A spring balancer takes part of a robot arm's weight. Inside its can, springs push on a piston; this rod carries their force out to the arm.

Measure from the piston's face, toward the arm. The piston has a 22 mm hole through a 14 mm floor for a central screw. A bronze bush of 40.1 mm bore guides the rod from 354 to 444, and a wiper for a 40 mm shaft follows at 459 to 466. The arm's pin is at 568. It takes a bought rod end whose M24 x 2 stud reaches from 37 to 94 mm short of the pin's centre, with a 12 mm jam nut.

The pull is 23 kN at rest and 40 kN at full stroke, 133 mm further out, several times a minute for years. Weld dust settles on whatever leaves the can. Quantity: 1,500 a year.

Bush and wiper set the diameter at 40 mm and ask for a hard, smooth surface. Ground shafting of hardened steel comes that way, so the rod is only sawn to length, tapped at both ends and given a lead-in at the arm's end. The hard surface also resists the dust on the part that slides out.

The arm's end goes through the wiper when the two are put together, and a sharp edge of the full 40 mm would cut the wiper's lip. So this end has a smooth cone, from 40 down to 37 mm over the last 4 mm, which enters the lip freely and then widens it little by little.

At 513 mm long, the rod ends 55 mm short of the arm's pin. The rod end's stud then enters by 94 − 55 = 39 mm. Its thread is M24 x 2 and 44 mm deep, so it can be screwed 5 mm further in; the jam nut leaves room for 6.

The piston end has an M20 thread, 42 mm deep, for a screw through the piston's floor. The weakest section of the rod is round the M24 thread: 40 kN over π/4 × (40² − 24²) = 804 mm² is 50 MPa, low enough for a load that comes and goes. At the cone's tip the wall is thinner, but there the stud has only begun to pass its pull to the rod; even all 40 kN over π/4 × (37² − 24²) = 623 mm² would be 64 MPa.

The model, in OpenSCAD:

```openscad
// Pull rod. It stands on its arm end, z = 0; the end on the piston's face is at z = 513.

$fn = 96;
eps = 0.01;

PITCH = [[20, 2.5], [24, 2]];  // M24 is fine
CORE = [[20, 17.5], [24, 22]];
PISTON_Y = 137;
ROD_D = 40;
ROD_FRONT = -392;
ROD_LENGTH = PISTON_Y - 16 - ROD_FRONT;
ROD_TIP = 37;  // a smooth cone at the arm's end, so small at its tip and so long, spares the wiper's lip
ROD_CONE = 4;
ROD = [[0, 0], [ROD_TIP / 2, 0], [ROD_D / 2, ROD_CONE], [ROD_D / 2, ROD_LENGTH], [0, ROD_LENGTH]];

function drill_point(d, angle = 118) = d / 2 / tan(angle / 2);

// What one tapped hole takes away, with its mouth on z = 0.
module tap(d, depth) {
    drill = lookup(d, CORE);
    drilled_depth = depth + 2 * lookup(d, PITCH);
    rotate_extrude()
        polygon([
            [0, eps],
            [d / 2, eps],
            [d / 2, -depth],
            [drill / 2, -depth],
            [drill / 2, -drilled_depth],
            [0, -drilled_depth - drill_point(drill)]
        ]);
}

difference() {
    rotate_extrude() polygon(ROD);
    rotate([180, 0, 0]) tap(24, 44);
    translate([0, 0, ROD_LENGTH]) tap(20, 42);
}
```
